- Five of these carry the bearings in the links of each robot arm, 300 a year.
- Each holds two taper roller bearings, 40 x 68 x 19, with the backs of their outer rings 35 either side of the middle, and outside each a lip seal 68 x 8.
- It joins two aluminium side plates, 8 thick, whose inner faces are 104 apart. The plates are welded on and are at least 116 wide at the pivot.
- The whole turns in a fork 130 wide inside, with a spacer and a shim at each end.
- A loose sleeve, 57 across, lies between the bearings.
- Radial load up to 20 kN, shared by both bearings. The seats must be in line after welding.

The boss is round and hollow, so it is turned from thick-walled 6061-T6 bar, which welds to aluminium plates.

Its body is 104 across and 104 long, and its two shoulders set the plates' distance without a jig. From each shoulder an 88 mm spigot goes through the plate and 4 beyond, which leaves a corner for the weld. The full length of 128 leaves 1 mm to the fork at each end.

Each end is bored 29 deep, which takes bearing and seal in one diameter. The seat is 67.96, a press fit for the 68 ring. Between the seats the bore is 58: a 5 mm shoulder behind each outer ring, with room for the sleeve.

Under the spigot the wall is 10 thick, and welding pulls it out of round. So the seats are bored only after the link is welded, which also puts the two in line. At 10 kN a bearing, the pressure over a ring 14.5 wide is 10 MPa.

The model, in build123d:

```python
"""Pivot boss."""

from build123d import *

LEAD_IN = 0.5  # chamfer at bores, spigots and pins
FORE_W = 120
SIDE_T = 8
BOSS_D, BOSS_SPIGOT, BOSS_L = 104, 88, 128
BOSS_IN = FORE_W - 2 * SIDE_T
TAPER_OD = 68
TAPER_AT = 35
SHOULDER_D = 58
CUP_SEAT = TAPER_OD - 0.04  # P7
DOWN = (Align.CENTER, Align.CENTER, Align.MAX)


def top(z):
    return Plane.XY.offset(z)


def under(z=0):
    """A face that looks down; its second coordinate runs along -y."""
    return Plane((0, 0, z), (1, 0, 0), (0, 0, -1))


def drill(face, spots, d, depth):
    with Locations(face), Locations(*spots):
        Cylinder(d / 2, depth, align=DOWN, mode=Mode.SUBTRACT)


def lead_in(face, spots, d, size=LEAD_IN):
    with Locations(face), Locations(*spots):
        Cone(d / 2, d / 2 + size, size, align=DOWN, mode=Mode.SUBTRACT)


def bore(face, spots, d, depth):
    drill(face, spots, d, depth)
    lead_in(face, spots, d)


def outline(points, r=0):
    with BuildSketch(mode=Mode.PRIVATE) as sketch:
        turn = sum(a[0] * b[1] - a[1] * b[0] for a, b in zip(points, [*points[1:], points[0]]))
        Polygon(*(points if turn > 0 else points[::-1]), align=None)
        if r:
            fillet(sketch.vertices(), r)
    return sketch.sketch


def turned(*points):
    """A half section of (diameter, z) corners, to revolve about z."""
    return Plane.XZ * outline([(d / 2, z) for d, z in points])


def bearing_seats():
    """Seats for two taper roller bearings and their seals, in a boss that lies about z = 0."""
    for face in (top(BOSS_L / 2), under(-BOSS_L / 2)):
        bore(face, [(0, 0)], CUP_SEAT, BOSS_L / 2 - TAPER_AT)
    drill(top(BOSS_L / 2), [(0, 0)], SHOULDER_D, BOSS_L)


a, b, c = BOSS_IN / 2, BOSS_L / 2, LEAD_IN
with BuildPart() as boss:
    half = [(BOSS_D, a), (BOSS_SPIGOT, a), (BOSS_SPIGOT, b - c), (BOSS_SPIGOT - 2 * c, b), (0, b)]
    revolve(turned(*half, *[(d, -z) for d, z in half[::-1]]), Axis.Z)
    bearing_seats()

result = boss.part
```
